On each crank of a cycloidal reducer, something must hold the planet gear at its distance from the tapered bearing. The crank turns at 600 rpm in grease, and the piece turns with it.

Taking the end face of the bearing's cone as zero, the gear's face lies at 8.5 mm. The cone's face is 21 mm across outside and 15 mm inside. Between the two, the crank is only 10.3 mm thick up to 7.5 mm, where a spline of 14.9 mm over its tips begins. The piece has to go on over that spline. A bore circlip that stands still surrounds it and leaves 26 mm free. A shaft circlip beyond the gear closes the stack, so the piece sees only light end loads and no torque. 12,000 a year.

With only light end load, a plain ring of C45 is enough, turned from bar and faced to length without hardening.

The length is 8.5 mm, the whole gap between cone and gear. The bore is 15.0, which passes the 14.9 spline with 0.1 mm to spare. Most of it then hangs free round the thin neck, but the last millimetre lies over the start of the spline and keeps the ring roughly centred.

Outside it is 19 mm. That keeps it within the cone's 21 mm face, away from the rollers, and 3.5 mm clear of the standing circlip all round. All edges have a 0.3 mm chamfer, so no burr holds the gear off its seat.

The model, in build123d:

```python
"""Gear sleeve."""

from math import hypot
from build123d import *

PIN_L = 23
SPLINE_D = 14.9
CONE_W = 11
CRANK_WASHER = (15, 28, 1)  # AS 1528
ECCENTRIC_W = PIN_L / 2
CONE_AT = ECCENTRIC_W + CRANK_WASHER[2]
JOURNAL_END = CONE_AT + CONE_W
GEAR_AT = 32
SLEEVE_D, SLEEVE_L = 19, GEAR_AT - JOURNAL_END


def broken(corners):
    """An outline of (r, z) corners; a third number chamfers that corner."""
    points = []
    for before, (r, z, *size), after in zip([corners[-1], *corners], corners, [*corners[1:], corners[0]]):
        for other in (before, after) if size else ():
            share = size[0] / hypot(other[0] - r, other[1] - z)
            points.append((r + (other[0] - r) * share, z + (other[1] - z) * share))
        points += [] if size else [(r, z)]
    return points


def section(corners):
    """The half section of a round piece, ready to revolve about Z."""
    with BuildSketch(Plane.XZ) as sketch:
        with BuildLine():
            Polyline(broken(corners), close=True)
        make_face()
    return sketch.sketch


def ring(bore, outside, width, edge=0.0):
    return section([(d / 2, z, edge) if edge else (d / 2, z) for d, z in ((bore, 0), (outside, 0), (outside, width), (bore, width))])


SLEEVE_BORE = SPLINE_D + 0.1
bore = SLEEVE_BORE
outside = SLEEVE_D
width = SLEEVE_L
edge = 0.3

with BuildPart() as part:
    revolve(ring(bore, outside, width, edge), Axis.Z)

result = part.part
```
